- This contact takes the joined current of three solar strings, 30 A (38 A when shorted), from a copper bar to a cable's socket.
- All positions are in mm from the bar's face. The bar is 1.9 thick with a 3.0 hole, and a second contact enters that hole by 0.7 from the other side.
- A housing slides over it from the front: bore 9.0 up to a seat at 22.45, then 5.35 up to 28.85, with a 0.3 chamfer on its edge at the seat, then a wide open bore.
- Plastic is moulded round the rear part afterwards and must stop at the seat.
- The cable's socket takes a 4 mm pin. Its springs touch at 35.5, and it can back off by 0.36.
- A test finger in the open port reaches back to about 41.4 and must not touch metal.
- 50,000 are needed a year.

The socket fixes the diameter at 4 mm, which gives 12.6 mm² and 2.4 A/mm² at 30 A, or 3.0 when shorted. Copper ETP carries that easily. The shape has no undercut, so it is cold headed from wire and needs no cutting.

The tip ends at 40.35, about 1 mm short of the test finger. Its 0.8 radius leaves full diameter to 39.55. That is 3.7 past the springs with the socket backed off.

Behind the pin the shank is 5.3 across, a close fit in the housing. A 1.2 cone joins the two and ends level with the 5.35 bore, so the thick part never stands in the open port. A collar 8.85 across and 2 long meets the seat and dams the plastic. The foot has a 2.95 pip, 0.7 long, which leaves 0.5 to the opposite one. It is laser welded to the bar, then tinned.

CAD program (OpenSCAD, mm):

```openscad
// Pin contact.

$fn = 96;

EDGE = 0.3;
CORE_D = 9;
CORE_END = 7;  // ends in the seat for a contact's stop collar
RECEPTACLE_L = 36.4;
BORE_L = 23;
BARREL_END = 16.4;
BUS_T = 1.9;
BUS_HOLE = 3;
SHANK_D = 5.3;
PIP_D = BUS_HOLE - 0.05;  // centres a contact, which the welding jig holds square
PIP_L = 0.7;
STOP_D = CORE_D - 0.15;  // collar that seats a contact in its housing and dams the melt
STOP_L = 2;
HOUSING_AT = BARREL_END - BUS_T / 2;  // from a contact's foot
PIN_D = 4;  // PV male pin
PIN_TIP_R = 0.8;
PIN_CONE = 1.2;
PIN_L = 11.5;  // ends 1 short of where a test finger reaches
PIN_ROOT = HOUSING_AT + RECEPTACLE_L - BORE_L;

// A solid of revolution about X through [x, diameter] points, closed along the axis.
module turned(points) {
    rotate([0, 90, 0])
        rotate_extrude()
            polygon([
                [0, points[0][0]],
                for (p = points) [p[1] / 2, p[0]],
                [0, points[len(points) - 1][0]]
            ]);
}

// The outline that both contacts share: pip, foot, shank and stop collar.
function shank() =
    let (seat = HOUSING_AT + CORE_END, back = seat - STOP_L)
    [
        [-PIP_L, PIP_D], [0, PIP_D], [0, SHANK_D],
        [back - EDGE, SHANK_D], [back, SHANK_D + 2 * EDGE], [back, STOP_D],
        [seat, STOP_D], [seat, SHANK_D + 2 * EDGE], [seat + EDGE, SHANK_D]
    ];

// The pin's rounded tip, from its side to its end face.
function pin_tip() = [
    for (a = [90 : -3.75 : 0])
        [PIN_ROOT + PIN_L - PIN_TIP_R * (1 - cos(a)), PIN_D - 2 * PIN_TIP_R * (1 - sin(a))]
];

turned(concat(
    shank(),
    [[PIN_ROOT - PIN_CONE, SHANK_D], [PIN_ROOT, PIN_D]],
    pin_tip()
));
```
